- The user levels an analytical balance by turning its two front feet. This is the part that the fingers turn and that stands on the bench.
- It drives a bought M6 × 25 hexagon bolt, with a head 10 mm across flats and 4 mm high.
- Measured up from the bench: the base's underside is at 19 mm, and its M6 thread runs from there to 30 mm.
- The base's front edge lies about 15 mm ahead of the bolt's axis.
- Benches slope by up to 0.5°, and the fixed rear foot is 313 mm away, so 3 mm of adjustment is needed each way.
- Load: at most a third of balance and a 2 kg bottle, 7.5 kg together, or 25 N.
- Wiped with 70% ethanol.
- 6,000 a year.

At 6,000 a year a moulded wheel is cheap, and moulding it over the bolt saves fitting. The hexagon head can't turn in the plastic; at its corners 1.6 mm of ABS still covers it.

The wheel is 38 mm across, so it reaches almost 4 mm past the base's front edge, where fingers find it. Twelve lobes, 1.6 mm high, give them grip.

Its top lies 15 mm above the bench. That leaves 4 mm to the base, against the 3 mm needed. The bolt's end stands at 34 mm, so the foot can also go 4 mm down with all 11 mm of thread engaged.

The foot narrows to a flat tip 6 mm across. Pressure there is 25 / 28.3 = 0.9 MPa, little for ABS. With friction of 0.3 the tip resists turning with only 25 × 0.3 × 2 = 15 N·mm. Under the wheel the plastic is hollowed to a web just under 3 mm thick, so that it cools evenly.

The part in CadQuery (millimetres):

```python
"""Foot."""

from math import cos, radians
import cadquery as cq

FOOT_R = 19
FOOT_LOBES = 12
FOOT_TOP = 15
FOOT_RIM = (7.5, 12.5)
FOOT_BOLT = 9


def make_foot_bolt():
    head = cq.Workplane("XY", origin=(0, 0, FOOT_BOLT)).polygon(6, 10 / cos(radians(30))).extrude(-4)
    stud = cq.Workplane("XY", origin=(0, 0, FOOT_BOLT)).circle(6 / 2).extrude(25)
    return head.union(stud)


foot = (
    cq.Workplane("XZ")
    .polyline([(0, 0), (3, 0), (4.5, 1), (7.4, 5), (7.7, 11.5), (FOOT_R - 2.4, 10), (FOOT_R - 2.2, FOOT_RIM[0]), (FOOT_R, FOOT_RIM[0]), (FOOT_R - 0.15, FOOT_RIM[1]),
               (6.2, FOOT_TOP - 0.7), (6, FOOT_TOP), (0, FOOT_TOP)])
    .close()
    .revolve(360, (0, 0, 0), (0, 1, 0))
)
lobes = (
    cq.Workplane("XY", origin=(0, 0, FOOT_RIM[0]))
    .polarArray(FOOT_R + 0.3, 0, 360, FOOT_LOBES)
    .rect(2.6, 4.6)
    .extrude(FOOT_RIM[1] - 0.5 - FOOT_RIM[0], taper=3)
)

result = foot.union(lobes).cut(make_foot_bolt())
```
